- 12,000 a year, one under each leg of a roller stand.
- Job: close the lower end of a tubular leg and hold the nut of a levelling screw square to it.
- Datum: the leg's lower end face, on its axis.
- Leg: tube 52 mm outside, 48 mm inside. The plug is welded to it.
- Nut: hexagon weld nut M16 × 1.5, 24 mm across flats and 11.2 mm high, with a pilot 18.8 mm across and 1.8 mm high on top. The screw's thrust must press it against the plug, not pull on its weld.
- A lock nut is tightened against the underside of the weld nut and must stay within reach of a spanner.
- Load: 2.4 kN upward from the screw.
- Coolant is present; the plug is plated with the leg.

The thrust has to press the nut against its seat, so the nut sits under a crown inside the leg. The plug is a small hat, drawn from 3.42 mm DC01.

- The crown's underside is 11.2 mm above the brim's underside, the height of the nut. The nut's lower face comes out flush, and the lock nut stays wholly outside the leg.
- The pocket is 33 mm across, clear of the nut's 27.7 mm corners.
- A 19 mm hole takes the nut's pilot and centres it.
- The brim lies under the leg's end face and squares the plug to it. The load passes there directly, not through the weld alone. At 51 mm across, the brim leaves a 0.5 mm step under the leg for the weld.
- The crown's outside is 39.8 mm, so it goes into the leg with 4 mm to spare all round.

The part in CadQuery (millimetres):

```python
"""Leg plug."""

import cadquery as cq

PLUG_D, PLUG_T, PLUG_POCKET, PLUG_HOLE = 51, 3.42, 33, 19
WELD_NUT_H = 11.2


def make_plug_shell(rim_d):
    """A hat whose brim, on z = 0, lies under the end of the leg; the weld nut stands in its crown and is pressed against it."""
    t, pocket, crown = PLUG_T, PLUG_POCKET / 2, WELD_NUT_H
    return (
        cq.Workplane("XZ")
        .moveTo(0, crown)
        .lineTo(pocket - t, crown)
        .tangentArcPoint((t, -t))
        .lineTo(pocket, 2 * t)
        .tangentArcPoint((2 * t, -2 * t))
        .lineTo(rim_d / 2, 0)
        .lineTo(rim_d / 2, t)
        .lineTo(pocket + 2 * t, t)
        .tangentArcPoint((-t, t))
        .lineTo(pocket + t, crown - t)
        .tangentArcPoint((-2 * t, 2 * t))
        .lineTo(0, crown + t)
        .close()
        .revolve(360, (0, 0, 0), (0, 1, 0))
    )


plug = (
    make_plug_shell(PLUG_D)
    .faces(">Z")
    .workplane(origin=(0, 0, 0))
    .hole(PLUG_HOLE)  # takes the pilot of the DIN 929 weld nut
)

result = plug
```
